- Leads six 8 mm vacuum hoses along a thin rod of a fast picking robot.
- Rod: carbon, 15 mm, with sockets already bonded to both ends. The guide must go on and come off without touching them.
- A cap, drawn separately, closes round the far half of the rod. It brings two 2.9 mm thread-forming screws, 13 mm to either side of the rod's axis, and needs a gap to draw shut.
- The hoses run parallel to the rod, all on one side of it. They must slide lengthwise, stay apart and not kink where they leave.
- Load: a few newtons from each hose, reversing at every pick. Low mass matters.
- Dry food hall.
- 200 a year in all.

Six tubular outlets on a thin plate would need a costly mould, and 200 pieces a year do not repay it. Sintered PA12 takes the shape as it is and holds thread-forming screws.

The plate is 10 mm thick and 40 mm wide. Its edge has half of a 15.1 mm bore and stops 0.8 mm short of the rod's middle, so the cap can pull tight. Two 2.3 mm pilot holes take the screws.

The hoses lie in two rows of three, 18 mm between rows and 17 mm along them. Each hole is 8.6 mm, so an 8 mm hose slides. On one side every hole goes on as a 14 mm sleeve that tapers from 16 to 11.6 mm outside. It steers the hose over a longer length than the plate alone, and its end still has a 1.5 mm wall.

CAD program (CadQuery, mm):

```python
"""Rod hose guide."""

import cadquery as cq

ROD_D = 15
HOSE = 8
HOSE_PLAY = 0.6
SLIT = 1.6
CLAMP_PLAY = 0.1
Y1, HIGH, THICK = 66, 40, 10
COLUMNS, ROW = (20, 37, 54), 9
SLEEVE = 14
SLEEVE_R = (8, 5.8)
SCREWS = (-13, 13)

guide_holes = [(s * ROW, y) for s in (-1, 1) for y in COLUMNS]

plate = (
    cq.Workplane("XY")
    .moveTo(0, (SLIT / 2 + Y1) / 2)
    .rect(HIGH, Y1 - SLIT / 2)
    .extrude(THICK / 2, both=True)
    .edges("|Z and >Y")
    .fillet(3)
    .moveTo(0, 0)
    .circle((ROD_D + CLAMP_PLAY) / 2)
    .cutThruAll()
)

cone = cq.Solid.makeCone(*SLEEVE_R, SLEEVE)
sleeves = (
    cq.Workplane("XY", origin=(0, 0, THICK / 2))
    .pushPoints(guide_holes)
    .eachpoint(lambda loc: cone.moved(loc), useLocalCoordinates=True)
)

screw_holes = (
    cq.Workplane("XZ")
    .pushPoints([(x, 0) for x in SCREWS])
    .circle(1.15)
    .extrude(-9)
)

result = (
    plate.union(sleeves)
    .pushPoints(guide_holes)
    .circle((HOSE + HOSE_PLAY) / 2)
    .cutThruAll()
    .cut(screw_holes)
)
```
